An inductive switch must report that a gripper jaw is closed. The jaw is plastic, so it needs a target.

- Datum: the jaw's pivot. The jaw swings from 8 degrees open to 2 past parallel.
- Its tail ends in a seat 25.9 mm behind the pivot: a groove 4.2 wide with a hole 2.0 in diameter and 5 deep, 2 mm outward of the pivot.
- The switch is 4 mm in diameter and points at the tail, 2.25 mm outward of the pivot. It can be pushed up to the target and drawn back 0.5 mm.
- It should respond from about 2.5 degrees open to fully closed.
- The floor from which the switch emerges is 33 mm behind the pivot.
- No load but the jaw's own motion; room air.
- 600 a year.

The switch responds to metal, so the target is steel. A round shape needs no clocking and comes off a lathe in one chucking, in free-cutting 11SMnPb30 with zinc against rust.

The head is 4 mm in diameter, as wide as the switch, and fits the 4.2 mm groove. At parallel its centre is only 0.25 mm from the switch's axis. At 2.5 degrees open it is about 1.6 mm off, which is where the signal should begin.

The head is 4.5 mm long, so its face lies 30.4 mm behind the pivot. That leaves 2.6 mm to the floor for the end of the switch.

The shank is 2.02 mm over its knurl and 3.5 mm long. It presses into the 2.0 mm hole and stops short of the bottom, so the head always seats.

CAD program (CadQuery, mm):

```python
"""Switching cam. The steel target for the switch that reports closed; the origin lies under its head."""

import cadquery as cq

LEAD_IN = 0.3
CAM_HEAD_D = 4
CAM_HEAD_L = 4.5
CAM_HOLE_D = 2
CAM_SHANK_L = 3.5
CAM_PRESS = 0.02

cam = (
    cq.Workplane("XY")
    .circle((CAM_HOLE_D + CAM_PRESS) / 2)
    .extrude(CAM_SHANK_L)
    .faces(">Z")
    .chamfer(LEAD_IN)
)
head = cq.Workplane("XY").circle(CAM_HEAD_D / 2).extrude(-CAM_HEAD_L)

result = cam.union(head)
```
